This part ties a robot's telescopic column to its base plate. From the plate's underside as datum, a fixed tube, 116 mm across and 108 over two flats, ends 20 mm below; inside it slides a tube of 108 mm, 100 over its flats, with a V-rib 6 mm wide on each, guided by two plastic blocks 7 mm thick, 12 wide and 8 high that need adjusting inward. The fixed tube has such ribs too; at its lower end each flat is notched 13 mm wide and 7 high for a block, and holds two M3 press nuts 4.8 mm up, 11.5 to each side of the rib. The sliding tube's stops stand 1.85 mm out from its round sides. A plastic skirt's floor lies 23 mm below the datum, and plate and skirt both have holes on a 102 mm square. Covers leave 129 mm across, measured along the flats; a push puts 1.06 kN sideways on the blocks, the sliding tube's stops land here with some 40 N, indoors, and 100 a year are needed.

The foot must hold one tube, guide another and join two parts above and below, so it fills the 23 mm between plate and skirt. Four lobes on the 102 mm square rule out plain turning. I mill it from 6061 plate and anodise it.

Each lobe has one M4 thread right through, used from above by the plate's screw and from below by the skirt's. The 134 mm body is cut flat to 126 mm to stay between the covers.

Inside, the fixed tube stands on a 3 mm lip in a seat with 0.05 mm play on its flats, where four M3 screws draw it tight. The lip clears the sliding tube by 0.4 mm but catches its stops.

The guide blocks sit in 12 mm wide pockets, whose sides take the sideways push. An M6 screw behind each, in 7 mm of thread, sets it against its rib.

The part in build123d (millimetres):

```python
"""Column foot. z = 0 is its underside, on the skirt's floor and 23 mm below the base plate's underside; Z points up, and the tubes' flats face X."""

import functools
import math
from collections import namedtuple
from build123d import *

X = Vector(1, 0, 0)
Z = Vector(0, 0, 1)
UP, DOWN = (Align.CENTER, Align.CENTER, Align.MIN), (Align.CENTER, Align.CENTER, Align.MAX)
BOTH = (-1, 1)
BODY_BOTTOM = 268
PANEL_T = 2
BANDS = [(134, 247), (126, 226), (118, 207), (120, 181), (118, 164), (118, 151), (86, 139)]  # outside diameter, and height of the underside in the robot, of the column's seven bands; the foot is the first
BAND_STEP = {3: (118, 9)}  # the third stage's band is stepped
STAGES = len(BANDS)
RIM_CHAMFER = 0.8
BAND_SEAM = (1.2, 1.5)
TUBE_D = [116 - 8 * k for k in range(STAGES + 1)]
TUBE_WALL = 1.5
TUBE_FLAT = 4
TUBE_CORNER = 3.5
RIB_ROOM = 7
GIB = (7, 12, 8)
GIB_Z = 1.2
GIB_ROOM = 3
LIP, LIP_PLAY, TUBE_SEAT_PLAY, SEAT_CORNER = 3, 0.4, (0.3, 0.05), 5  # a tube's seat has play on its round and on its flats
BAND_SCREW_UP, BAND_SCREW_Y, BAND_SCREW_L = 4.8, 11.5, 8
FOOT_SCREW, FOOT_LOBE, FOOT_DEEP = 51, 7, 126
BASE_Z = BODY_BOTTOM + PANEL_T
CARRIER_SCREW_Y = 10
PITCH = {2: 0.4, 3: 0.5, 4: 0.7, 5: 0.8, 6: 1, 16: 1.5}
CLEARANCE = {2: 2.4, 3: 3.4, 4: 4.5, 5: 5.5}
CLINCH = {3: (4.2, 6.3, 1.5), 4: (5.4, 7.9, 2)}  # self-clinching nuts: hole, body, its height


def site(at, along):
    """The place of a screw or hole that starts at a point and runs along a direction, which becomes its -Z."""
    return Location(Plane(at, z_dir=-Vector(along)))


def corners(width, height, centre=(0, 0)):
    return [(centre[0] + i * width / 2, centre[1] + j * height / 2) for i in BOTH for j in BOTH]


def downward(points, z):
    return [((x, y, z), -Z) for x, y in points]


Holes = namedtuple("Holes", "spots d deep blind tap ream sink cbore nut", defaults=(False, 0, False, 0, None, 0))


def clear(m, spots, deep, cbore=None):
    return Holes(spots, CLEARANCE[m], deep, cbore=cbore)


def tapped(m, spots, deep, blind=False):
    return Holes(spots, m, deep, blind, tap=m)


def pilot(holes):
    """Diameter and full depth of the drill that comes before a tap or reamer."""
    if holes.tap:
        return holes.d - PITCH[holes.tap], holes.deep + 2 * PITCH[holes.tap]
    return holes.d - (0.1 if holes.d < 5 else 0.25), holes.deep + 1


def drill(groups):
    """Cuts named groups of holes from the part that is being built."""
    for holes in groups.values():
        with Locations(*[site(*spot) for spot in holes.spots]):
            with Locations((0, 0, 0.5)):
                Cylinder(holes.d / 2, holes.deep + 0.5, align=DOWN, mode=Mode.SUBTRACT)
                if holes.cbore:
                    Cylinder(holes.cbore[0] / 2, holes.cbore[1] + 0.5, align=DOWN, mode=Mode.SUBTRACT)
            if holes.sink:
                Cone(0, holes.sink / 2, holes.sink / 2, align=DOWN, mode=Mode.SUBTRACT)
                Cylinder(holes.sink / 2, 0.5, align=UP, mode=Mode.SUBTRACT)
            if holes.blind:
                d, deep = pilot(holes)
                Cylinder(d / 2, deep, align=DOWN, mode=Mode.SUBTRACT)
                with Locations((0, 0, -deep)):
                    Cone(0, d / 2, 0.3 * d, align=DOWN, mode=Mode.SUBTRACT)


def turned(section):
    """The sketch of a half section, to be revolved about Z."""
    with BuildSketch(Plane.XZ) as sketch:
        Polygon(*section, align=None)
    return sketch.sketch


FOOT_SCREWS = corners(2 * FOOT_SCREW, 2 * FOOT_SCREW)


def flat_x(k):
    return TUBE_D[k] / 2 - TUBE_FLAT


def tube_outline(k, grown=0, flats=None, corner=None):
    """A tube's outside without its ribs, or a line at a distance from it."""
    with BuildSketch() as outline:
        Circle(TUBE_D[k] / 2 + grown)
        Rectangle(2 * (flat_x(k) + (flats or grown)), 2 * TUBE_D[k], mode=Mode.INTERSECT)
        fillet(outline.vertices(), corner or TUBE_CORNER + grown)
    return outline.sketch


def tube_seat(k):
    return tube_outline(k, *TUBE_SEAT_PLAY, SEAT_CORNER)


BAND_H = [top - z for top, (_, z) in zip([BASE_Z, BANDS[0][1] - 1, *[z for _, z in BANDS[1:]]], BANDS)]


def end_screws(k, x, z):
    """The four screws that hold a band, or the part that ends the column, on the flats of tube k."""
    y = BAND_SCREW_Y if k < STAGES else CARRIER_SCREW_Y
    return [((s * x, side * y, z + BAND_SCREW_UP), -s * X) for s in BOTH for side in BOTH]


def end_screw_holes(k, x, z):
    seat = flat_x(k) - TUBE_WALL - CLINCH[3][2] + BAND_SCREW_L  # each screw ends flush with its nut
    return clear(3, end_screws(k, x, z), x - flat_x(k), cbore=(6, x - seat))


def gib_back(k):
    return flat_x(k + 1) + GIB[0]


def band_holes(k):
    r = BANDS[k][0] / 2
    holes = {"tube": end_screw_holes(k, r, LIP), "gibs": tapped(6, [((s * r, 0, GIB_Z + GIB[2] / 2), -s * X) for s in BOTH], r - gib_back(k) - GIB_ROOM)}
    return holes | ({} if k else {"base": tapped(4, downward(FOOT_SCREWS, BAND_H[0]), BAND_H[0])})


def band_section(k):
    """Half the section of a band's turned ring."""
    r, high, bore = BANDS[k][0] / 2, BAND_H[k], flat_x(k + 1) - 2
    low_d, step = BAND_STEP.get(k, (2 * r, 0))
    return [(bore, 0), (low_d / 2 - RIM_CHAMFER, 0), (low_d / 2, RIM_CHAMFER), *[(low_d / 2, step), (r, step)] * bool(step), (r, high - RIM_CHAMFER), (r - RIM_CHAMFER, high), (bore, high)]


def foot_outline():
    with BuildSketch() as plan:
        Circle(BANDS[0][0] / 2)
        with PolarLocations(FOOT_SCREW * math.sqrt(2) - FOOT_LOBE, 4, 45):  # lobes for the base plate and the skirt
            SlotCenterToCenter(2 * FOOT_LOBE, 2 * FOOT_LOBE)
        fillet(plan.vertices().filter_by(lambda v: abs(math.hypot(v.X, v.Y) - BANDS[0][0] / 2) < 0.01 and abs(v.Y) > 1), SEAT_CORNER)
        Rectangle(2 * BANDS[0][0], FOOT_DEEP, mode=Mode.INTERSECT)  # between the covers' rims
    return plan.sketch


def lip_outline(k):
    with BuildSketch() as lip:
        add(tube_outline(k + 1, LIP_PLAY))
        with PolarLocations(flat_x(k + 1), 2):
            Circle(RIB_ROOM / 2)
    return lip.sketch


def gib_pockets(k):
    with BuildSketch() as pockets:
        RectangleRounded(2 * (gib_back(k) + GIB_ROOM), GIB[1], GIB_ROOM)
    return pockets.sketch


SEAMED = range(2, STAGES - 1)


def seam_floor(k):
    return BAND_STEP.get(k, BANDS[k])[0] / 2 - BAND_SEAM[1]


def column_band(k):
    """The ring at the lower end of tube k, with k = 0 for the foot: it holds the gibs, or guide blocks, for the next tube, and its lip catches that tube's stops."""
    with BuildPart() as band:
        if k:
            revolve(turned(band_section(k)), Axis.Z)
        else:
            extrude(foot_outline(), BAND_H[k])
        for outline, floor in ((lip_outline(k), 0), (tube_seat(k), LIP), (gib_pockets(k), GIB_Z)):
            with BuildSketch(Plane.XY.offset(floor)):
                add(outline)
            extrude(amount=BAND_H[k], mode=Mode.SUBTRACT)
        if k in SEAMED:  # only a closed ring bears the side loads, so the seam of two halves is a groove
            with PolarLocations(seam_floor(k), 2, 90):
                Box(2 * BAND_SEAM[1], BAND_SEAM[0], BAND_H[k], align=(Align.MIN, Align.CENTER, Align.MIN), mode=Mode.SUBTRACT)
        drill(band_holes(k))
    return band.part


make_column_foot, make_first_band, make_second_band, make_third_band, make_fourth_band, make_fifth_band, make_sixth_band = [functools.partial(column_band, k) for k in range(STAGES)]

result = make_column_foot()
```
